The removable half of a clamp that holds a drone's water hose, so that no pull reaches the valve above.
- Hose: rubber-covered, 14 mm outside, vertical in the clamp. It may not be bent tighter than 85 mm on the inside.
- It pulls with up to 300 N, and below the clamp it swings up to 35 degrees in any direction.
- The fixed half has a half-round groove of 6.5 mm radius. It is 48 mm wide and 30 mm high, and its face stops 0.5 mm short of the hose's axis. Two M5 threads face this part, 16 mm either side of that axis, at mid-height. Below those 30 mm its groove flares into half a bell mouth, of 85 mm radius through 35 degrees.
- The crew frees the hose by hand, without tools.
- Space below and behind is open.
- Water, grit, sun; 200 a year.

Two jobs: grip the hose, and guide it where it leaves. For the grip I mirror the fixed half, with a 6.5 mm groove and a face 0.5 mm short of the axis. Closed, the halves squeeze the hose by 1 mm and still leave a 1 mm gap, so the screws always press on rubber. With friction of 0.3 on both sides, 300 N needs 500 N of clamping, or 250 N a screw. On M5 that takes about 0.25 N m, easy for a wing screw. Two 5.5 mm holes let them through. The grip is to be tested wet.

Below, the groove opens into half a bell mouth of 85 mm radius through 35 degrees, with a rounded rim, so a swinging hose never bends tighter than allowed. That double curve would be slow to mill. Printed in PA12 it needs no tool, and it is kind to the hose's cover.

CAD program (FreeCAD, mm):

```python
"""Anchor cap. The hose's axis is the z axis, the fixed half lies toward -y, and the clamp's mid-height is at z = -5."""

import math
import FreeCAD as App
import Part
from FreeCAD import Vector

HOSE_D = 14
HOSE_BEND = 85 + HOSE_D / 2  # on the centre line: the least that EN 857 allows for DN8
ANCHOR_W = 48
ANCHOR_T = 14
ANCHOR_Z = (-20, 10)
ANCHOR_BOLT_X = 16
ANCHOR_BORE, ANCHOR_GAP, ANCHOR_FLARE, ANCHOR_LIP = HOSE_D - 1, 1, 35, 3
CLEAR = {3: 3.4, 4: 4.5, 5: 5.5}
Y = Vector(0, 1, 0)
SIDES = (-1, 1)


def sin(degrees):
    return math.sin(math.radians(degrees))


def cos(degrees):
    return math.cos(math.radians(degrees))


def turned(profile):
    """A solid of revolution from (diameter, position along the axis)."""
    points = [Vector(d / 2, 0, h) for d, h in profile]
    face = Part.Face(Part.makePolygon(points + points[:1]))
    return face.revolve(Vector(0, 0, 0), Vector(0, 0, 1), 360)


def rod(start, direction, diameter, length):
    return Part.makeCylinder(diameter / 2, length, Vector(*start), direction)


def block(xs, ys, zs):
    return Part.makeBox(xs[1] - xs[0], ys[1] - ys[0], zs[1] - zs[0], Vector(xs[0], ys[0], zs[0]))


def span(width):
    return (-width / 2, width / 2)


ANCHOR_SCREW_Z = sum(ANCHOR_Z) / 2


def anchor_jaw(side):
    """Half of the hose clamp, with half of the bell mouth that keeps the hose from kinking under it."""
    low, high = ANCHOR_Z
    bend = HOSE_BEND - HOSE_D / 2
    throat = Vector(ANCHOR_BORE / 2, 0, low)
    middle = throat + Vector(bend * (1 - cos(ANCHOR_FLARE / 2)), 0, -bend * sin(ANCHOR_FLARE / 2))
    mouth = throat + Vector(bend * (1 - cos(ANCHOR_FLARE)), 0, -bend * sin(ANCHOR_FLARE))
    rim = mouth + Vector(ANCHOR_LIP, 0, ANCHOR_LIP)

    # the lip's arc leaves the mouth tangent to the flare
    lip_r = ANCHOR_LIP / (cos(ANCHOR_FLARE) + sin(ANCHOR_FLARE))
    lip_centre = mouth + Vector(lip_r * cos(ANCHOR_FLARE), 0, lip_r * sin(ANCHOR_FLARE))
    lip_middle = lip_centre + Vector(lip_r * cos(45), 0, -lip_r * sin(45))

    waist = Vector(ANCHOR_T - 0.5, 0, (low + mouth.z) / 2)
    shoulder = Vector(ANCHOR_T - 0.5, 0, low)
    profile = Part.Wire([
        Part.Arc(throat, middle, mouth).toShape(),
        Part.Arc(mouth, lip_middle, rim).toShape(),
        Part.LineSegment(rim, waist).toShape(),
        Part.LineSegment(waist, shoulder).toShape(),
        Part.LineSegment(shoulder, throat).toShape(),
    ])
    bell = Part.Face(profile).revolve(Vector(0, 0, 0), Vector(0, 0, 1), 360)

    clamp = block(span(ANCHOR_W), span(2 * ANCHOR_T), ANCHOR_Z)
    clamp = clamp.cut(turned([(0, low), (ANCHOR_BORE, low), (ANCHOR_BORE, high - 3), (HOSE_D + 2, high), (0, high)]))
    jaw = clamp.fuse(bell).removeSplitter()
    half = block(span(100), sorted((side * ANCHOR_GAP / 2, side * 50)), (-100, 50))
    return jaw.common(half)


blank = anchor_jaw(1)
holes = [((s * ANCHOR_BOLT_X, 0, ANCHOR_SCREW_Z), Y, CLEAR[5], ANCHOR_T) for s in SIDES]

result = blank.cut([rod(*hole) for hole in holes]).removeSplitter()
Part.show(result)
```
